The deck carries everything on a small indoor classroom robot. We need 3,000 a year, and pupils will want to drill it. Datum: its middle, x to the left, y to the rear, in mm.

- Four corner brackets below: 2.9 screws at x ±34.5, y ±35 and ±50.
- Pan servo, body 22.8 x 12.2, centred at (0, -53.5), dropped in from above; M2 ear screws 27.8 apart along x.
- M2.5 standoffs above: (-23.03, -17.46), (-21.76, 30.8), (29.04, -12.38), (29.04, 15.56), (-23, 55), (17, 55), (-14, 64.7), (8, 45.3).
- M2.5 standoffs below: x -17 and 20, y -26.3 and 10.7.
- M2 screws: buzzer (-14, 56) and (8, 56); receiver (±7, 66.5).
- A bundle of about a dozen 1.3 mm wires passes through at (0, -19).

The side plates' inner faces are at x ±43.5, and the wheels that carry them are centred at x ±72.5. A thumb presses with 50 N on the batteries, around y = 55.

This is a flat plate with many holes, so I laser-cut it from 3 mm plywood. That needs no tooling, and pupils can drill it.

The wheels stand outside the side plates, so the thumb's 50 N bends the deck as if it spanned the 145 mm between them. If only a strip 40 mm wide carries it, the stress is 50 x 145 / 4 / 60 = 30 MPa, which birch plywood takes with its face grain across the robot.

The outline is 80 x 140 mm with 1.5 mm corners, and leaves 3.5 mm to each side plate. The servo's window is 23.2 x 12.7 mm, so the body drops through and the ears rest on top. One 2.2 mm slot through the window's middle forms the places for both ear screws.

Screw holes are 3.4 mm for the brackets, 2.9 mm for M2.5 and 2.4 mm for M2. A 12 mm hole passes the wires. Two spare 4.5 mm holes lie near the front edge.

The model, in CadQuery:

```python
"""Deck."""

import cadquery as cq

M2_CLEAR = 2.4
M25_CLEAR = 2.9
M3_CLEAR = 3.4
PLY = 3
DECK_W, DECK_L = 80, 140
DECK_TOP = 53
DECK_UNDER = DECK_TOP - PLY
DECK_CORNER = 1.5
BRACKET_PITCH = 15
BRACKET_Y = 42.5
BRACKET_SCREW_X = 34.5
BRACKET_YS = [end * BRACKET_Y + k * BRACKET_PITCH / 2 for end in (-1, 1) for k in (-1, 1)]
SPARE_HOLE_D, SPARE_HOLE_Y = 4.5, -60
WIRE_HOLE, WIRE_HOLE_D, EAR_SLOT = (0, -19), 12, 2.2
SERVO_L = 22.8
SERVO_W = 12.2
SERVO_HX = 27.8
SERVO_AXIS = 6.1
SERVO_MID = SERVO_AXIS - SERVO_L / 2
PAN_X, PAN_Y = -SERVO_MID, -53.5
STANDOFF_H = 12
UNO_AT = (-37, -20, DECK_TOP + STANDOFF_H)
UNO_HOLES = [(13.97, 2.54), (15.24, 50.8), (66.04, 7.62), (66.04, 35.56)]
DRIVER_AT = (1.5, -7.8, DECK_UNDER - STANDOFF_H)
DRIVER_PITCH = 37
HOLDER_AT = (-3, 55, DECK_TOP + STANDOFF_H)
CELL_Y = 9.7
HOLDER_HOLES = [(-20, 0), (20, 0)]
HOLDER_RESTS = [(-11, CELL_Y), (11, -CELL_Y)]  # under each cell, to bear the thumb that snaps it in
BUZZER_AT = (-3, 56, DECK_TOP)
BUZZER_PITCH = 22
RECEIVER_AT = (0, 67.5, DECK_UNDER)
RECEIVER_HOLES = [(-7, -1), (7, -1)]
STANDOFFS_UP = [(UNO_AT[0] + x, UNO_AT[1] + y) for x, y in UNO_HOLES] + [(HOLDER_AT[0] + x, HOLDER_AT[1] + y) for x, y in HOLDER_HOLES + HOLDER_RESTS]
STANDOFFS_DOWN = [(DRIVER_AT[0] + i * DRIVER_PITCH / 2, DRIVER_AT[1] + k * DRIVER_PITCH / 2) for i in (-1, 1) for k in (-1, 1)]
BUZZER_SCREWS = [(BUZZER_AT[0] + k * BUZZER_PITCH / 2, BUZZER_AT[1]) for k in (-1, 1)]
RECEIVER_SCREWS = [(RECEIVER_AT[0] + x, RECEIVER_AT[1] + y) for x, y in RECEIVER_HOLES]

deck = (
    cq.Workplane("XY")
    .box(DECK_W, DECK_L, PLY, centered=(True, True, False))
    .edges("|Z")
    .fillet(DECK_CORNER)
    .faces(">Z")
    .workplane(origin=(0, 0, 0))
    .pushPoints([(side * BRACKET_SCREW_X, y) for side in (-1, 1) for y in BRACKET_YS])
    .hole(M3_CLEAR)
    .pushPoints([(side * BRACKET_SCREW_X, SPARE_HOLE_Y) for side in (-1, 1)])
    .hole(SPARE_HOLE_D)
    .pushPoints([WIRE_HOLE])
    .hole(WIRE_HOLE_D)
    # window for a micro servo, with slots for its ear screws
    .pushPoints([(PAN_X + SERVO_MID, PAN_Y)])
    .rect(SERVO_L + 0.4, SERVO_W + 0.5)
    .cutThruAll()
    .pushPoints([(PAN_X + SERVO_MID, PAN_Y)])
    .slot2D(SERVO_HX + EAR_SLOT, EAR_SLOT)
    .cutThruAll()
    .pushPoints(STANDOFFS_UP + STANDOFFS_DOWN)
    .hole(M25_CLEAR)
    .pushPoints(BUZZER_SCREWS + RECEIVER_SCREWS)
    .hole(M2_CLEAR)
)

result = deck
```
